This block closes the far end of a linear slide's base and carries the free end of its screw. Take x = 0 at the base's end face, positive into the slide; z from the base's underside.

- **Base:** 82 × 37 mm, with a channel 49 mm wide, open at the top, from z 8.5 up; M4 threads at y ±34, z 6.5 and 31; 4 mm dowels at y ±34, z 19, standing out 6 mm.
- **Screw:** axis at z 43, bearing 26 × 8 mm from x −4.5 to 3.5, free to slide; shaft end at x −7.5.
- **Stop ring:** 26 mm stem, 4 mm long, shoulder at x 10; pushes outward with up to 5.6 kN.
- **Side covers:** inner faces y ±25.7 up to z 52.5, then closing in at 45° to y ±22.3; lips 40 mm apart, one M3 each at x 4.5, z 43.
- **Sealing strip:** lies at z 65, held by M3 at x 5, y ±15.5.
- **Sensor slots:** 3.4 mm deep at z 59 in the covers' outsides; 5.5 mm square nuts must enter here.

Chips about; 1,500 a year.

Bearing, dowels and covers all need true positions, so the block is milled from 6061-T6 flat bar and anodised. A 15 mm plate covers the base's end, and a tongue reaches 10 mm in between the side covers to carry their screws and the strip's.

One blind 26 mm bore, 19 mm deep from the tongue's face, serves both the sliding bearing and the stop ring's stem. It leaves 6 mm of closed wall against chips, and 1.5 mm beyond the shaft's end.

The impact acts above all four M4 screws, so the block tips about its lower edge. The upper two take 5,600 × 42.5 × 30.5 / (2 × (30.5² + 6²)) = 3,760 N each, or 428 MPa: near a stainless screw's yield, so it must be tested. The heads are sunk 5 mm, with 10 mm of metal under them. Dowel holes are reamed to 4.03 mm, so the block slips on and still locates.

A rounded pocket 7 mm wide and 3.4 mm deep in each side lets the square nuts into the slots. The underside stays 0.5 mm above the base's, clear of the table.

CAD program (build123d, mm):

```python
"""End block."""

from build123d import *

CLEAR = {2: 2.2, 2.5: 2.9, 3: 3.4, 4: 4.5, 5: 5.5}  # clearance drills
PITCH = {2: 0.4, 2.5: 0.45, 3: 0.5, 4: 0.7, 5: 0.8, 6: 1, 8: 1.25}  # metric coarse
CBORE_D, CBORE_DEPTH = 8, 5  # for an M4 cap head
DOWEL_D = 4
DOWEL_DEPTH = 7
DOWEL_SLIP = 0.03
REAM_STOCK, REAM_ROOM = 0.2, 1
LEAD_IN = 0.5
AXIS_Z = 43
BASE_W = 82
BASE_H = 37
BASE_EDGE = 1
MOUNT_Y = 34
END_SCREWS = [(side * MOUNT_Y, z) for z in (6.5, 31) for side in (-1, 1)]
END_DOWELS = [(side * MOUNT_Y, 19) for side in (-1, 1)]
SIDE_W = 55
SIDE_TOP = 65
SIDE_WALL = 1.8
SLOT_W = 40  # between the covers' lips
SENSOR_Z = 59
SENSOR_DEPTH = 3.4
SIDE_SCREW_X, SIDE_SCREW_Z = 4.5, 43
CLAMP_L = 10
CLAMP_SCREW_Y = 15.5
BLOCK_T, BLOCK_EDGE = 15, 0.8
BLOCK_Z0 = 0.5  # the block stays clear of the user's table
ENTRY_D, ENTRY_X = 7, 3.5  # pocket through which a square nut enters the T-slot
END_TONGUE_L, TONGUE_Z0, TONGUE_FOOT_W = 10, 24, 20  # reaches in between the side covers
TONGUE_Z1, TONGUE_Z2, TONGUE_PLAY, TONGUE_R = 39.5, 52, 0.3, 7
TONGUE_THREAD = 7.5
FLOAT_DEPTH = 19  # blind bore of the floating bearing
FLOAT_OD = 26
MIN = Align.MIN
MID = Align.CENTER


def both_sides(half):
    """A section that is symmetric about its vertical axis, from its right half."""
    return half + [(-p[0], *p[1:]) for p in reversed(half)]


def outline(corners):
    """A face from its corners; a third number is that corner's radius."""
    with BuildSketch() as face:
        Polygon(*[p[:2] for p in corners], align=None)
        for u, v, r in (p for p in corners if len(p) > 2):
            fillet(face.vertices().sort_by_distance((u, v, 0))[0], r)
    return face.sketch


def drill(places, way, d, depth, mouth=0):
    """Holes of one size that run along way from their places, with a lead-in at the mouth if asked."""
    with Locations(*[Plane(origin=place, z_dir=way) for place in places]):
        Cylinder(d / 2, depth, align=(MID, MID, MIN), mode=Mode.SUBTRACT)
        if mouth:
            Cone(d / 2 + mouth, d / 2, mouth, align=(MID, MID, MIN), mode=Mode.SUBTRACT)


def tap_drill_depth(size, depth):
    return depth + 3 * PITCH[size]


def tap(places, way, size, depth):
    """Blind tapped holes, with the tap drill's room beyond the thread."""
    drill(places, way, size, depth)
    drill(places, way, size - PITCH[size], tap_drill_depth(size, depth))


def ream(places, way, d, depth, over=0):
    """Blind H7 holes, or so much over, with the pilot drill's room beyond the reamer."""
    drill(places, way, d + over, depth, LEAD_IN)
    drill(places, way, d - REAM_STOCK, depth + REAM_ROOM)


def on_x(x, points):
    return [(x, y, z) for y, z in points]


PLUS_X = (1, 0, 0)
MINUS_X = (-1, 0, 0)
DOWN = (0, 0, -1)


def block_section(width, top, edge):
    """The base's outline below the ledges, with a narrower head above them."""
    side = BASE_W / 2
    return both_sides([(side, BLOCK_Z0), (side, BASE_H - BASE_EDGE), (side - BASE_EDGE, BASE_H), (width / 2, BASE_H), (width / 2, top - edge), (width / 2 - edge, top)])


def tongue_section():
    wide, lip = SIDE_W / 2 - SIDE_WALL, SLOT_W / 2 - TONGUE_PLAY
    return both_sides([(TONGUE_FOOT_W / 2, TONGUE_Z0), (wide, TONGUE_Z1), (wide, TONGUE_Z2), (lip, TONGUE_Z2 + wide - lip, TONGUE_R), (lip, SIDE_TOP)])


def block_holes(inward):
    """The screw holes; the face that meets the base is x = 0, and the tongue points along inward."""
    along = (inward, 0, 0)
    drill(on_x(-inward * BLOCK_T, END_SCREWS), along, CBORE_D, CBORE_DEPTH)
    drill(on_x(-inward * BLOCK_T, END_SCREWS), along, CLEAR[4], BLOCK_T)
    for side in (-1, 1):
        tap([(inward * CLAMP_L / 2, side * CLAMP_SCREW_Y, SIDE_TOP)], DOWN, 3, TONGUE_THREAD)
        tap([(inward * SIDE_SCREW_X, side * (SIDE_W / 2 - SIDE_WALL), SIDE_SCREW_Z)], (0, -side, 0), 3, TONGUE_THREAD)


section, tongue = outline(block_section(SIDE_W, SIDE_TOP, BLOCK_EDGE)), outline(tongue_section())
with BuildPart() as block:
    extrude(Plane.YZ * section, amount=BLOCK_T, dir=MINUS_X)
    chamfer(block.faces().sort_by(Axis.X)[0].edges(), BLOCK_EDGE)
    for side in (-1, 1):
        with BuildSketch(Plane.XZ.offset(side * SIDE_W / 2)):
            with Locations((0, SENSOR_Z)):
                SlotCenterToCenter(2 * ENTRY_X, ENTRY_D)
        extrude(amount=-side * SENSOR_DEPTH, mode=Mode.SUBTRACT)
    extrude(Plane.YZ * tongue, amount=END_TONGUE_L, dir=PLUS_X)
    drill([(END_TONGUE_L, 0, AXIS_Z)], MINUS_X, FLOAT_OD, FLOAT_DEPTH, LEAD_IN)  # H7: the 6000 bearing slides in it, and the stop ring's stem sits in its mouth
    ream(on_x(0, END_DOWELS), MINUS_X, DOWEL_D, DOWEL_DEPTH, DOWEL_SLIP)
    block_holes(1)

result = block.part
```
